This is the outer half of a small greased gearbox that drives one wheel of a toy robot with up to 0.04 N m; 200,000 a year. From the output axis at the joint face (x level, y up, z outward), the lid's outline is 34 x 35 mm about (5, 5.5), its screws of 2.2 mm sit at (-8.8, -8.8), (-8.8, 19.8) and (18.8, 19.8), and two 2 mm gear pins, 12 mm long or up to 0.5 longer, stand at (11.33, 8.80) from z = -1.3 and at (1.17, 11.44) from z = 0.5. Their gears end at z = 6.3 and 10.5 with tip radii of 7.4 and 8.4 mm, the output gear (radius 9.4) ends at 11.5 on a 3 mm axle, and the chassis wall stands at z = 14.1 by the lower edge and 14.5 by the second pin, with a slot 6.2 mm wide for the axle's support, which must end before the wheel's hub at 17.8.

Gear centres matter most here, so one ABS moulding carries both pin holes and the axle's bearing, all formed by the same mould half.

The box is 13.5 mm deep, with 1 mm walls that lean 0.6° and a floor of 1.1 mm. The axle runs in a 3.2 mm bore. A boss of 6 mm, standing 3 mm out into the chassis slot, makes that bore 4.8 mm long.

Raised seats stand 0.2 mm clear of each gear's end. The pin holes are 2.05 mm wide and leave room for a pin that is 0.5 mm too long. For the second pin the hole reaches z = 13.0, which would leave only 0.5 mm of plastic. A 0.5 mm pad outside brings that to 1 mm and still clears the chassis.

Three bosses of 4.6 mm take the lid's screws, which cut their own threads.

The part in CadQuery (millimetres):

```python
"""Gearbox case."""

from math import acos, atan2, cos, degrees, dist, radians, sin, tan
import cadquery as cq

SLIM = 0.6
THIN = 1.1
CORNER_R = 0.6
PILOT = 1.7
BOSS = 4.6
LEAD_IN = 0.3
PIN_SEAT = 2.05
PIN_OVER = 0.5  # ISO 2338 lets a pin of 12 to 50 be so much longer
AXLE_FREE = 3.2
MODULE = 0.5
STAGES = [(8, 28), (10, 32), (10, 36)]
MOTOR_AT, FIRST_GEAR_ANGLE = (13.2, 0), 102
CASE_X = 21.7
CASE_DEPTH = 13.5
BEARING_D = 6
BEARING_L = 3
BOX_SIZE, BOX_MIDDLE, BOX_R, BOX_WALL = (34, 35), (5, 5.5), 3.5, 1
BOX_SCREWS = [(-8.8, -8.8), (-8.8, 19.8), (18.8, 19.8)]
FIRST_X = 22.2
FIRST_L = 5.8
SECOND_X = 25.4
SECOND_L = 6.8
OUTPUT_X = 22.5
OUTPUT_L = 10.7
GEAR_PIN_X, GEAR_PIN_L, END_PLAY, SPACER = (20.4, 22.2), 12, 0.2, 4


def polar(radius, angle, centre=(0, 0)):
    return centre[0] + radius * cos(radians(angle)), centre[1] + radius * sin(radians(angle))


def bearing(start, end):
    return degrees(atan2(end[1] - start[1], end[0] - start[0]))


CENTRES = [MODULE * (small + large) / 2 for small, large in STAGES]  # the bearings' play opens each mesh by 0.1 to 0.2
FIRST_AT = polar(CENTRES[0], FIRST_GEAR_ANGLE, MOTOR_AT)
SPAN = dist(FIRST_AT, (0, 0))
SECOND_AT = polar(CENTRES[2], bearing((0, 0), FIRST_AT) + degrees(acos((SPAN**2 + CENTRES[2] ** 2 - CENTRES[1] ** 2) / (2 * SPAN * CENTRES[2]))))


def post(at, way, d, length, draft=SLIM):
    """A round post or hole that widens along its way."""
    at, way = cq.Vector(*at), cq.Vector(*way)
    if not draft:
        solid = cq.Solid.makeCylinder(d / 2, length, at, way)
    else:
        solid = cq.Solid.makeCone(d / 2, d / 2 + length * tan(radians(draft)), length, at, way)
    return cq.Workplane(obj=solid)


def bore(at, way, d, depth):
    """A straight hole with a lead-in."""
    return post(at, way, d, depth, 0).union(post(at, way, d + 2 * LEAD_IN, LEAD_IN, -45))


def pilot(at, way, depth):
    """The tapered hole in which a screw cuts its thread."""
    return post(at, way, PILOT + 0.06, depth, -SLIM).union(post(at, way, PILOT + 2 * LEAD_IN, LEAD_IN, -45))


UP = (0, 0, 1)


def box_plate(depth, wall=0, taper=0):
    outline = cq.Sketch().rect(BOX_SIZE[0] - 2 * wall, BOX_SIZE[1] - 2 * wall).vertices().fillet(BOX_R - wall).reset()
    return cq.Workplane("XY", origin=(*BOX_MIDDLE, 0)).placeSketch(outline).extrude(depth, taper=taper)


def gearbox_case_skin():
    return (
        box_plate(CASE_DEPTH, taper=SLIM)
        .union(post((0, 0, CASE_DEPTH), UP, BEARING_D, BEARING_L, 0))
        # A pad keeps a full wall behind the second pin's hole
        .union(post((*SECOND_AT, CASE_DEPTH), UP, SPACER + 2 * PIN_OVER, PIN_OVER, -45))
    )


def boss_corner(edge):
    """An upright edge where a screw boss meets a wall."""
    centre = edge.Center()
    return (
        edge.BoundingBox().zlen > 1
        and edge.geomType() != "LINE"
        and any(dist((centre.x, centre.y), screw) < BOSS for screw in BOX_SCREWS)
    )


floor = CASE_DEPTH - THIN
spacers = [(*at, end + END_PLAY - CASE_X) for at, end in zip((FIRST_AT, SECOND_AT), (FIRST_X + FIRST_L, SECOND_X + SECOND_L))]
thrust = (0, 0, OUTPUT_X + OUTPUT_L + END_PLAY - CASE_X)

room = box_plate(floor, BOX_WALL, SLIM)
for x, y in BOX_SCREWS:
    room = room.cut(post((x, y, 0), UP, BOSS, floor))
room = room.edges().filter(boss_corner).fillet(CORNER_R)
room = room.cut(post(thrust, UP, BEARING_D, floor, 0))
for at in spacers:
    room = room.cut(post(at, UP, SPACER + 0.2, floor))
room = room.edges(">Z").fillet(BOX_WALL / 2)

part = gearbox_case_skin().cut(room)
for x, y in BOX_SCREWS:
    part = part.cut(pilot((x, y, 0), UP, floor))
for at, pin in zip(spacers, GEAR_PIN_X):
    part = part.cut(bore(at, UP, PIN_SEAT, pin + GEAR_PIN_L + PIN_OVER - CASE_X - at[2]))
part = part.cut(bore(thrust, UP, AXLE_FREE, 10))

result = part
```
